- Shields the power leads on top of an aircraft's arm, where they leave the upper tube and drop to a controller on each side.
- Datum: the inner pair of fixing threads; heights count from the middle between the arm's two tubes.
- Two pads, 48 mm wide, at height 84. They have M4 threads 16 mm to each side of the middle, at 0 and 144 mm along the arm.
- The 60 mm upper tube is centred at height 41. The leads bulge out to 54 mm from the middle and end in plugs whose tops are at height 11. These must stay in reach.
- Outboard, a motor's edge begins at 186 mm along the arm, from height 92 up.
- Wash of about 1 kPa from above, and rain. The controllers below give off heat. Their tops are at height 1, and the fins on their outer sides stand 68.5 to 78.5 mm from the middle.
- Needed: 320 a year.

The leads need a roof and two sides, with the bottom open for the plugs. One laser-cut sheet of 2 mm 5052 with four 45° bends gives that.

- **Section:** flat on the pads, then sloping at 45° to upright sides, 122 mm apart inside. The leads, 108 mm over all, have 7 mm to spare on each side. The slopes shed rain.
- **Sides:** they end at height 16, which is 5 mm above the plugs and 15 mm above the controllers. Fingertips can reach in there to feel whether a plug is seated, but a hand can't. As drawn, the hood fails to keep the plugs in reach. They lie 94 to 136 mm along the arm: before the hood is made, cut each side away there up to height 41, from 70 to 150 mm. That leaves 40 mm above the controllers, enough for thumb and fingers to grip a plug and press it home. Rivet a rubber flap over each gap to keep the rain off. A plug must rise 32 mm to come out, and its leads need room above it, so to draw one, undo the four screws and lift the hood off. Unplug the aircraft's batteries before you reach in at all.
- **Length:** 200 mm, from −21 to +179, stops 7 mm short of the motor's edge.
- **Load:** 1 kPa on 200 × 126 mm is 25 N, little for four M4 screws.
- **Roof:** closed but for the four screw holes. Slots to let warm air out would work the wrong way: four of 40 × 6 mm would open 9 cm² to the wash, which would blow down through them and drive rain onto the tube and the leads. The heat has other ways out: the controllers' fins stand outside the hood, in the wash, and the hood is open below and at both ends.
- **Corners:** the lower outboard ones are rounded at 26 mm.

The model, in OpenSCAD, which still lacks the cutaways in the sides and their flaps:

```openscad
// Hood. x runs outward along the arm, with the datum, the inner pair of threads, at x = 1093; z is the height.

$fn = 96;
eps = 0.01;

CLEAR_4 = 4.5;  // ISO 273 medium
CARRIER_TOP = 84;
CASE_S = 1165;
CASE_SCREW_X = 72;
HOOD_T = 2;
HOOD_BEND_R = 3;
HOOD_FROM = 1072;
HOOD_TO = 1272;
HOOD_TOP_W = 60;
HOOD_W = 124;
HOOD_HEM = 16;
HOOD_NOSE_R = 26;
HOOD_SCREW_Y = 16;

// The section of bent sheet, from the corners of its middle line, closed into a ring.
module folded(corners, thickness, radius) {
    difference() {
        offset(r = radius + thickness) offset(delta = -radius - thickness / 2) polygon(corners);
        offset(r = radius) offset(delta = -radius - thickness / 2) polygon(corners);
    }
}

// A symmetric line, from the corners of its right half.
function mirrored(half) = concat(
    [for (i = [len(half) - 1 : -1 : 0]) [-half[i][0], half[i][1]]],
    half
);

HOOD_SCREWS = [
    for (x = [-CASE_SCREW_X, CASE_SCREW_X], y = [-HOOD_SCREW_Y, HOOD_SCREW_Y]) [CASE_S + x, y]
];
HOOD_EAVE = CARRIER_TOP + HOOD_T / 2 - (HOOD_W - HOOD_TOP_W) / 2;
HOOD_FOOT = HOOD_HEM - 10;  // the ring closes below the hem, where the side outline trims it off
HOOD_LINE = mirrored([
    [HOOD_TOP_W / 2, CARRIER_TOP + HOOD_T / 2],
    [HOOD_W / 2, HOOD_EAVE],
    [HOOD_W / 2, HOOD_FOOT]
]);

// The outline seen from the side, x by z, with the rounded nose at the outer end of the hem.
module side_outline() {
    top = CARRIER_TOP + 2 * HOOD_T;
    hull() {
        translate([HOOD_FROM, HOOD_HEM])
            square([HOOD_TO - HOOD_FROM - HOOD_NOSE_R, top - HOOD_HEM]);
        translate([HOOD_TO - HOOD_NOSE_R, HOOD_HEM + HOOD_NOSE_R])
            circle(HOOD_NOSE_R);
        translate([HOOD_FROM, HOOD_HEM + HOOD_NOSE_R])
            square([HOOD_TO - HOOD_FROM, top - HOOD_HEM - HOOD_NOSE_R]);
    }
}

module hood() {
    difference() {
        intersection() {
            translate([HOOD_FROM - eps, 0, 0])
                rotate([90, 0, 90])
                    linear_extrude(HOOD_TO - HOOD_FROM + 2 * eps)
                        folded(HOOD_LINE, HOOD_T, HOOD_BEND_R);
            rotate([90, 0, 0])
                linear_extrude(HOOD_W + 4 * HOOD_T, center = true)
                    side_outline();
        }
        for (p = HOOD_SCREWS)
            translate([p[0], p[1], CARRIER_TOP + HOOD_T / 2])
                cylinder(d = CLEAR_4, h = 2 * HOOD_T, center = true);
    }
}

hood();
```
